Make the outer panel for the right side of a delivery robot's cargo section, flush with the panels around it. Datum is the ground midway between the wheels, x to the rear. The common surface is a rounded rectangle in plan (superellipse, power 4.5): at 350 mm height it runs from x = -388 to 360 with a half width of 233; at 678 mm from -300 to 334 with 221; straight in between. The panel begins behind a seam at x = -118 and ends at a seam 166 mm from the midplane, on the rear face; both seams are 1.6 mm wide. The underbody ends at 348 mm, and the lid's skirt starts at 680. Inside, bonded lugs tie it to an aluminium frame. It meets sun, rain, knocks and summer heat. Yearly need: 150.

At 150 a year, a panel 457 mm long and 328 mm high can't carry the cost of an injection mould, so it is vacuum formed over a single tool and trimmed. ASA keeps its colour and toughness in the sun.

The given surface suits forming: the side leans in by 2.1°, so the sheet lifts off the tool, and there are no undercuts. The panel wraps round the rear corner to the seam in the rear face. That bend stiffens its end, and the 3 mm wall needs no ribs.

Edges stop 0.8 mm from each seam's middle. Warmed by 30 K, the panel outgrows the aluminium frame by about 457 × 72 × 10⁻⁶ × 30 = 1 mm, less than one seam. Top and bottom edges lie at 678 and 350 mm, 2 mm from lid and underbody.

It has no holes, because the lugs are bonded inside.

The part in build123d (millimetres):

```python
"""Right flank."""

import functools
import math
from build123d import *

WALL = 3
FULLNESS = 4.5
SEAM_X, SEAM_Y, SEAM_GAP = -118, 166, 1.6
BAND_Z0 = 350
BAND_Z1 = 678
BAND = [(BAND_Z0, -388, 360, 233), (BAND_Z1, -300, 334, 221)]
CUT, KEEP = Mode.SUBTRACT, Mode.INTERSECT
Y = Vector(0, 1, 0)
Z = Vector(0, 0, 1)


def block(x0, x1, y0, y1, z0, z1, mode=Mode.ADD, on=Plane.XY):
    with Locations(on * Pos(x0, y0, z0)):
        Box(x1 - x0, y1 - y0, z1 - z0, align=Align.MIN, mode=mode)


def plan_point(row, angle, full=FULLNESS):
    """A point of a row's outline; angle 0 is the middle of the rear, 90 that of the right side."""
    z, front, rear, half, *rise = row
    c, s = math.cos(math.radians(angle)), math.sin(math.radians(angle))
    r = (abs(c) ** full + abs(s) ** full) ** (-1 / full)
    x = (front + rear) / 2 + (rear - front) / 2 * r * c
    return Vector(x, half * r * s, z + sum(rise) * x)


def outline(points):
    """A smooth closed curve through points that begin in the middle of the rear: one spline a side."""
    count = len(points) // 2
    sides = [points[:count + 1], points[count:] + points[:1]]
    return Wire([Edge.make_spline(s, [Y * (s[1].Y - s[0].Y), Y * (s[-1].Y - s[-2].Y)], parameters=list(range(count + 1)), scale=False) for s in sides])


def skin(rows, wall, closed=True, full=FULLNESS):
    """The smooth body through the rows, or the room that lies one wall inside it."""
    grid = [[plan_point(row, 9 * k, full) for k in range(40)] for row in rows]
    way, curves = math.copysign(1, rows[-1][0] - rows[0][0]), []
    for i, points in enumerate(grid):
        before, after = grid[max(i - 1, 0)], grid[min(i + 1, len(grid) - 1)]
        normals = [(points[(k + 1) % 40] - points[k - 1]).cross(after[k] - before[k]).normalized() * way for k in range(40)]
        if i == len(grid) - 1 and closed:
            normals = [Z * way] * 40
        elif i in (0, len(grid) - 1):
            normals = [Vector(n.X, n.Y) / (n.X ** 2 + n.Y ** 2) for n in normals]
        curves.append(outline([p - n * wall for p, n in zip(points, normals)]))
    return Solid.make_loft(curves)


def band_row(z):
    (z0, *low), (z1, *high) = BAND
    return (z, *(a + (b - a) * (z - z0) / (z1 - z0) for a, b in zip(low, high)))


@functools.cache
def band(wall):
    return skin([band_row(BAND_Z0 - 40), band_row(BAND_Z1 + 40)], wall, closed=False)


def shell(body, x0, x1, y0, y1, z0, z1):
    """The part of a skin that lies in a box."""
    with BuildPart() as part:
        add(body(0))
        block(x0, x1, y0, y1, z0, z1, KEEP)
        add(body(WALL), mode=CUT)
    return part.part


FAR = 900
BEHIND = SEAM_X + SEAM_GAP / 2
OUTSIDE = SEAM_Y + SEAM_GAP / 2


@functools.cache
def make_right_flank():
    return shell(band, BEHIND, FAR, OUTSIDE, FAR, BAND_Z0, BAND_Z1)


result = make_right_flank()
```
